A round metal lid, 120 mm across, closes the oil ports on a robot's shoulder. I need the seal beneath it. All sizes are diameters about the shoulder axis. The lid bears on two flush metal rings: the outer, the cheek, from 112 to about 119 mm, and the inner, the pilot plug, from 68 to 88. Between them is an open groove. Four M3 screws go through the lid into the inner ring, evenly spaced on 78 mm. The well inside 68 mm holds the port plugs and must stay open. The gap under the lid is 0.8 mm. Splashes and dust come from outside, and a little oil may be spilt at a refill. The lid is removed for each oil change. 300 a year.

Water could enter at the lid's edge or down the screw holes, so one piece of rubber covers both rings. It is a flat annulus, 119.4 mm outside and 68 mm inside. The outer band seals on the cheek, and the inner band surrounds each screw on both sides. Two separate rings would seal the same places, but the narrow outer one would have nothing to hold it centred; here the screws locate the whole gasket.

NBR resists the oil that may be spilt. The sheet is 1 mm thick and is pressed to 0.8, a 20% squeeze, most of which recovers when the lid comes off. The rubber keeps the rest as a set that grows with age, so fit a new gasket at an oil change once the old one looks flattened or cracked. The outline stays 0.3 mm inside the lid's edge. Laser cutting makes the ring and its four 3.4 mm holes in one pass.

CAD program (FreeCAD, mm):

```python
"""Cap gasket. Lies on the cheek and on the pilot plug, all round the cap's screws."""

import math
import FreeCAD as App
import Part
from FreeCAD import Vector

LEAN = 30  # degrees; the first screw hole lies at twice this angle
GASKET = 1
CLEARANCE = {3: 3.4, 4: 4.5, 5: 5.5, 6: 6.6, 8: 9, 10: 11, 12: 13.5}


def polar(r, degrees, centre=(0, 0)):
    return centre[0] + r * math.cos(math.radians(degrees)), centre[1] + r * math.sin(math.radians(degrees))


def ring(pcd, count, start=0, centre=(0, 0)):
    return [polar(pcd / 2, start + 360 * k / count, centre) for k in range(count)]


CAP_R = 60
CAP_SCREWS = ring(78, 4, 2 * LEAN)
PLUG_WELL_R = 34

rubber = Part.makeCylinder(CAP_R - 0.3, GASKET)
holes = [Part.makeCylinder(PLUG_WELL_R, GASKET + 2, Vector(0, 0, -1))]
for x, y in CAP_SCREWS:
    holes.append(Part.makeCylinder(CLEARANCE[3] / 2, GASKET + 2, Vector(x, y, -1)))
rubber = rubber.cut(holes)

result = rubber
Part.show(result)
```
